Design the lid from which a robot's whole body hangs. It closes a control case and carries up to 45 kg.

All positions count from the case's centre:
- Below: a flange with twelve M6 threads at y = ±62 with x = 0, ±57.5, ±115, and at x = ±115, y = 0. An O-ring lies inside them, on a 216 × 110 mm line.
- Above: a hanger's foot, 96 × 56 mm, with four M8 screws at x = ±37, y = ±17.
- Six cable sockets with M16 x 1.5 stems, 8 mm long, at (78, −10), (−78, 10), (74, 16), (−74, −16), (94, −32) and (−94, −32).
- Round the edge: covers with an opening of 250 × 144 mm, corners 13, closed by a 4 mm sponge cord in a 3 mm gap.

Dust and dripping water above. One per robot, 60 a year.

The lid is a structural plate first. The four M8 screws pull up along two lines 45 mm inside the long screw rows, so each side bends with 221 N × 45 mm = 9.9 N m. Counting only the 96 mm under the foot, less two holes, 7.94 mm steel sees 12 MPa. Shocks have plenty of room.

The thickness really comes from the threads: it gives the M8 screws about one diameter and takes the sockets' whole stem, so neither needs nuts inside the case.

I cut it by laser from S235 plate, 244 × 138 mm with 10 mm corners, which leaves the 3 mm gap for the cord. Holes are drilled and tapped, the edges deburred, and the lid powder coated, all but its bolted faces. The flat underside seals on the O-ring. The M8 holes go through inside that ring, so their screws are set in sealant.

The part in CadQuery (millimetres):

```python
"""Case lid. x and y count from the case's centre, z from the underside of the robot's body: the lid lies from 114.06 to 122."""

import cadquery as cq

BOTH = (-1, 1)
CLEAR = {2: 2.4, 3: 3.4, 4: 4.5, 5: 5.5, 6: 6.6, 8: 9}

PORT_D = 16
RAIL_Z = 563  # underside of the rail on which the robot runs, above the robot's lowest edge
SPINE_FOOT = -52
HANGER_LONG = 110
HANGER_FOOT_SCREW = (37, 17)
BELLY_Z = RAIL_Z - 284
CASE_LONG = 216
CASE_WIDE = 110
CASE_LIP = 14
LID_T = 7.94
LID_R = 10
LID_TOP = RAIL_Z + SPINE_FOOT - HANGER_LONG - BELLY_Z
LID_SIZE = (CASE_LONG + 2 * CASE_LIP, CASE_WIDE + 2 * CASE_LIP)
LID_SPOTS = [(i * (CASE_LONG + CASE_LIP) / 4, j * (CASE_WIDE + CASE_LIP) / 2) for i in range(-2, 3) for j in (-1, 0, 1) if j or abs(i) == 2]
LID_HANGER_TAP_D = 8
MOTOR_PORT, ENCODER_PORT, SENSOR_PORT = (78, -10), (74, 16), (94, -32)
LID_PORTS = [
    *((i * x, i * y) for i in BOTH for x, y in (MOTOR_PORT, ENCODER_PORT)),
    *((i * SENSOR_PORT[0], SENSOR_PORT[1]) for i in BOTH),
]

lid = (
    cq.Workplane("XY", origin=(0, 0, LID_TOP))
    .rect(*LID_SIZE)
    .extrude(-LID_T)
    .edges("|Z")
    .fillet(LID_R)
    .pushPoints(LID_SPOTS)
    .hole(CLEAR[6])
    .rarray(2 * HANGER_FOOT_SCREW[0], 2 * HANGER_FOOT_SCREW[1], 2, 2)
    .hole(LID_HANGER_TAP_D)
    .pushPoints(LID_PORTS)
    .hole(PORT_D)
)

result = lid
```
